- Last-resort stop for the turning axis of a robot arm. It hangs from the turning body and meets a fixed lug from either side.
- Datum: the turning body's lower face, and the turning axis.
- Seat: a 22 mm hole at radius 122.5, 36 deep.
- Room below: between radius 111 and 135, down to 49 below the face.
- The lug reaches from 16 below the face to the floor of that room. At contact its side stands 13 mm from the dog's radial mid-plane and parallel to it.
- A polyurethane pad, 17 × 26 × 6 mm, is glued to each side.
- Drive at peak: 820 N m. In a crash at full speed the dog should bend and not snap, and then be renewed.
- 3,000 a year.

A round pin suits the drilled seat, and flat sides suit the pads, so I turn a pin and mill two flats on it. It is 80 mm long: 36 mm in the hole, 4 mm of full round, and a 40 mm blade that ends 5 mm above the floor. The blade is 14 mm thick, so with a 6 mm pad each side stands 13 mm out.

The drive pushes with 820 / 0.1225 = 6.7 kN at the pad's middle, 23 mm from where the radius at the blade's root begins. That is the weakest section, at about 250 MPa. Heat-treated 42CrMo4 stays elastic there, and is tough enough that I expect it to bend in a crash; that is still to be tried. At a sharp corner in this root a crack would start, so each flat runs out into the 4 mm step with a 3 mm radius.

The pin is ground 0.04 mm over the hole and pressed in, so no screw has to take the blow. A 1 mm chamfer starts it straight. The hole is blind, and a full round pin would shut the air in, so a flat 0.5 mm deep runs along the pin's upper 38 mm, to 2 mm below the hole's mouth. It is on the side toward the turning axis, where the blow hardly strains the pin. Nor can a bent dog be driven out from behind: to renew it, lift off the turning body, saw off the blade, drill the stub, tap it M12 and draw it out. Blackening is enough against rust.

The part in FreeCAD (millimetres):

```python
"""Stop dog. z = 0 is the blade's lower end, 44 below the turning body's face, and +z runs up into the seat. The turning axis is at x = -122.5."""

import FreeCAD as App
import Part
from FreeCAD import Vector

UP = Vector(0, 0, 1)
PRESS = 0.02
DOG_D = 22
DOG_LENGTH = 80
DOG_BLADE = (14, 40)
ROOT_R = 3  # at a sharp corner in the blade's root a crack would start
VENT = (0.5, 38)  # depth and length of the flat that lets the air out of the blind seat

edge = 1
stock = 6

STOP_DOG = Part.makeCylinder(DOG_D / 2 + PRESS, DOG_LENGTH)
STOP_DOG = STOP_DOG.makeChamfer(edge, [e for e in STOP_DOG.Edges if isinstance(e.Curve, Part.Circle)])
STOP_DOG = STOP_DOG.rotated(Vector(0, 0, 0), UP, 90)  # keeps the seam off the blade

# What is milled off beside the blade
flat = Part.makeBox(2 * DOG_D, DOG_D - DOG_BLADE[0] / 2, DOG_BLADE[1] + 1, Vector(-DOG_D, DOG_BLADE[0] / 2, -1))
root = Vector(0, DOG_BLADE[0] / 2, DOG_BLADE[1])
flat = flat.makeFillet(ROOT_R, [e for e in flat.Edges if e.CenterOfMass.distanceToPoint(root) < 1e-4])
DOG_FLATS = [flat, flat.rotated(Vector(0, 0, 0), UP, 180)]

VENT_FLAT = Part.makeBox(stock, DOG_D, VENT[1] + 2,
                         Vector(VENT[0] - PRESS - DOG_D / 2 - stock, -DOG_D / 2, DOG_LENGTH - VENT[1]))

blank = STOP_DOG.cut(VENT_FLAT)
dog = blank
for flat in DOG_FLATS:
    dog = dog.cut(flat)
result = dog
Part.show(result)
```
